All supplies of a robot arm enter through this panel, which closes the back of a steel box 186 mm wide and 146 mm high. With the middle of the lower edge as datum, the box has M4 nuts at 81 mm to each side, 14 and 132 mm up, in flanges that reach inward to 71 mm from the middle. The panel must hold three sockets with cut-outs 62, 46 and 30 mm long and 18 mm high, each with two M3 screws 5 mm beyond its ends, and flanges 24.4 mm high that run 9 mm past each end. It also takes four M10 air unions (13 mm hexagon), an M16 exhaust union, an M4 earth stud inside and an M4 earth terminal outside. Plugs are pulled by hand; 300 a year.

One flat sheet does it: 1.5 mm DC01, laser-cut and painted, with both earth points masked for bare contact.

Everything with a nut behind it must stay within 71 mm of the middle, clear of the box's flanges. The two long sockets go one above the other toward one side, at heights of 120 and 92 mm, which leaves 3.6 mm between their flanges. Their outermost nuts reach 67 mm. The short socket sits on the other side at 120 mm.

The four air unions stand below it in a square of 18 mm pitch, 5 mm between hexagon flats, in 10.5 mm holes. The exhaust is lower still, in a 16.5 mm hole. Both earth points are 56 mm out on the power side, at 50 and 22 mm.

The socket screws and the outer earth terminal go into clinch nuts, so a socket can be unscrewed from outside. Four 4.5 mm holes take the panel's own screws.

The model, in FreeCAD:

```python
"""Rear panel, its inner face at z = 0. Places are across from the middle, positive toward the power side, and up from 10 mm below the lower edge."""

import FreeCAD as App
import Part
from FreeCAD import Vector

CLEAR = {2: 2.4, 3: 3.4, 4: 4.5, 8: 9}
CLINCH_HOLE = {3: 4.2, 4: 5.4}
SHEET_T = 1.5
BLOCK_HALF = 93
BOX_Z = (10, 156)
PANEL_SCREW_Y, PANEL_SCREW_Z = 81, (24, 142)
SOCKETS = {"Power": ((28, 130), 62), "Signal": ((36, 102), 46), "Tool": ((-42, 130), 30)}  # place across and up, and length: no plug fits another's socket
SOCKET_W = 18
SOCKET_EAR = 5
UNIONS, EXHAUST_AT = [(y, z) for y in (-45, -27) for z in (88, 106)], (-36, 40)
AIR_UNION_THREAD, EXHAUST_UNION_THREAD = 10, 16
EARTH_AT, SITE_EARTH_AT = (56, 60), (56, 32)  # stud inside and terminal outside

PANEL_SCREWS = [(s * PANEL_SCREW_Y, z) for s in (-1, 1) for z in PANEL_SCREW_Z]
SOCKET_HOLES = [(y + s * (length / 2 + SOCKET_EAR), z) for (y, z), length in SOCKETS.values() for s in (1, -1)]


def rounded_plate(centre, length, width, r):
    """A plate of the sheet's thickness, centred across and up, with its corners rounded."""
    corner = Vector(centre[0] - length / 2, centre[1] - width / 2, 0)
    box = Part.makeBox(length, width, SHEET_T, corner)
    return box.makeFillet(r, [e for e in box.Edges if e.BoundBox.ZLength > SHEET_T / 2])


def pierce(points, d):
    return [Part.makeCylinder(d / 2, SHEET_T, Vector(x, y, 0)) for x, y in points]


def rear_panel():
    plate = rounded_plate((0, sum(BOX_Z) / 2), 2 * BLOCK_HALF, BOX_Z[1] - BOX_Z[0], 2)
    cuts = [rounded_plate(centre, length, SOCKET_W, 1) for centre, length in SOCKETS.values()]
    cuts += pierce(SOCKET_HOLES, CLINCH_HOLE[3])
    cuts += pierce([SITE_EARTH_AT], CLINCH_HOLE[4])
    cuts += pierce(UNIONS, AIR_UNION_THREAD + 0.5)
    cuts += pierce([EXHAUST_AT], EXHAUST_UNION_THREAD + 0.5)
    cuts += pierce([*PANEL_SCREWS, EARTH_AT], CLEAR[4])
    return plate.cut(cuts)


result = rear_panel()
Part.show(result)
```
